Where a joint's wires leave their central tube, they need a smooth mouth and a fixed point to be tied to. The tube turns up to 360° either way at 180°/s; the wires' tied end must stand still.

Take the underside of the aluminium cover plate as zero, up being away from the motor. The plate is 1.5 thick, with a 20 hole on the axis and a 2.6 hole at 14.6 radius, at 0°. The tube comes up through the hole and ends at +0.5; it is 17.55 outside and 15 inside. An encoder ring lies below, with its top at −4.6. The part must also centre plate and tube on each other, and can't be allowed to fall out.

The bundle is 4.6 mm thick, in one joint of three only 3 mm, and should be held near the axis, on the side at 155°. We use 9,000 a year.

This is a slow plain bearing with a tie post, and at 9,000 a year a mould pays. Acetal slides on aluminium without grease.

The neck, 19.9 across, sits in the plate's hole. Its 17.85 bore runs round the tube with 0.15 mm of play. A 22 collar under the plate and an inner step 0.5 mm above the tube's end trap the bush between them. The upper mouth is rounded by 1.4 mm, so the wires don't bend over an edge.

Twisting wires would turn the bush, so an arm under the plate carries a 2.4 peg into the small hole.

At 155° a horn, 3.6 wide, reaches inward to 3 mm from the axis and up to 9 mm. The bundle is tied against its end. The horn's underside lies level with the bore's step, so the lower core shuts off there and the mould needs no slide. The horn tapers upward for release.

Just below their tie, the twisting wires would rub on a sharp lower edge of the horn's end, so this edge is rounded by 0.8 mm. The lower core rises in front of the horn to form it, still without a slide.

The model, in FreeCAD:

```python
"""Large wire bush. Centres the cover plate on the wire tube's end, and is captive between them. The wires are tied to its horn, and its peg takes their twist."""

from math import radians, tan

import FreeCAD as App
import Part
from FreeCAD import Vector


class Sizes:
    """A joint's sizes, of which the bush takes four."""

    def __init__(self, tube, tube_bore, shaft_plug, horn_r):
        self.tube, self.tube_bore = tube, tube_bore
        self.shaft_plug, self.horn_r = shaft_plug, horn_r


LARGE = Sizes(tube=18, tube_bore=15, shaft_plug=-25, horn_r=3)
DRAFT = 1
COVER_T = 1.5
HORN_H, HORN_W, HORN_EDGE, PEG_D, PEG_OUT = 9, 3.6, 0.8, 2.4, 4.6  # the wire bush's horn for a tie, its rounded edge, and its peg in the cover plate


def half_section(profile):
    """Face of a closed turned profile, given as (diameter, z)."""
    points = [Vector(d / 2, 0, z) for d, z in profile]
    return Part.Face(Part.makePolygon(points + points[:1]))


def rounded_rectangle(x0, x1, width, r, z):
    """Wire from x0 to x1, centred on the x axis, at height z."""
    y = width / 2 - r
    centres = [(x1 - r, y), (x0 + r, y), (x0 + r, -y), (x1 - r, -y)]
    arcs = [Part.makeCircle(r, Vector(cx, cy, z), Vector(0, 0, 1), 90 * k, 90 * (k + 1))
            for k, (cx, cy) in enumerate(centres)]
    edges = []
    for arc, following in zip(arcs, arcs[1:] + arcs[:1]):
        edges += [arc, Part.makeLine(arc.valueAt(arc.LastParameter), following.valueAt(following.FirstParameter))]
    return Part.Wire(edges)


def lean(height):
    """What the draft adds to a diameter over this height."""
    return 2 * height * tan(radians(DRAFT))


def ring_bore(j):
    return j.tube - 0.4


def bush_hole(j):
    return j.tube + 2


def bush_peg(j):
    return bush_hole(j) / 2 + PEG_OUT


def horn_at(j):
    """Opposite the plug that the wires go to."""
    return j.shaft_plug + 180


j = LARGE

neck, collar, bore = bush_hole(j) - 0.1, bush_hole(j) + 2, ring_bore(j) + 0.25
top = COVER_T + 1.5
bush = half_section([(bore, -1.5), (collar, -1.5), (collar, 0), (neck, 0), (neck - 0.1, top), (j.tube_bore + 0.1, top),
                     (j.tube_bore, 1), (bore, 1)]).revolve(Vector(0, 0, 0), Vector(0, 0, 1), 360)
inner_edge = [e for e in bush.Edges
              if isinstance(e.Curve, Part.Circle)
              and abs(e.Curve.Center.z - top) < 1e-4
              and abs(e.Curve.Radius - (j.tube_bore + 0.1) / 2) < 1e-4]
bush = bush.makeFillet(1.4, inner_edge)

# the tab starts inside the collar
tab_x = bush_hole(j) / 2
tab = Part.makeBox(bush_peg(j) - tab_x, 2 * PEG_D, 1.5, Vector(tab_x, -PEG_D, -1.5))
tab_end = Part.makeCylinder(PEG_D, 1.5, Vector(bush_peg(j), 0, -1.5))
peg = Part.makeCylinder(PEG_D / 2, COVER_T, Vector(bush_peg(j), 0, 0))

sections = []
for z, slim in ((1, 0), (HORN_H, lean(HORN_H))):
    sections.append(rounded_rectangle(j.horn_r + slim / 2, neck / 2 - 0.9 - slim / 2, HORN_W - slim, 0.8, z))
horn = Part.makeLoft(sections, True, True)

# rounds the lower edge of the horn's end, where the wires twist
side = -HORN_W / 2 - 0.5
edge = Part.makeBox(2 * HORN_EDGE, HORN_W + 1, 2 * HORN_EDGE, Vector(j.horn_r - HORN_EDGE, side, 1 - HORN_EDGE))
edge = edge.cut(Part.makeCylinder(HORN_EDGE, HORN_W + 1, Vector(j.horn_r + HORN_EDGE, side, 1 + HORN_EDGE), Vector(0, 1, 0)))
horn = horn.cut(edge).rotated(Vector(0, 0, 0), Vector(0, 0, 1), horn_at(j))

result = bush.multiFuse([tab, tab_end, peg, horn]).removeSplitter()
Part.show(result)
```
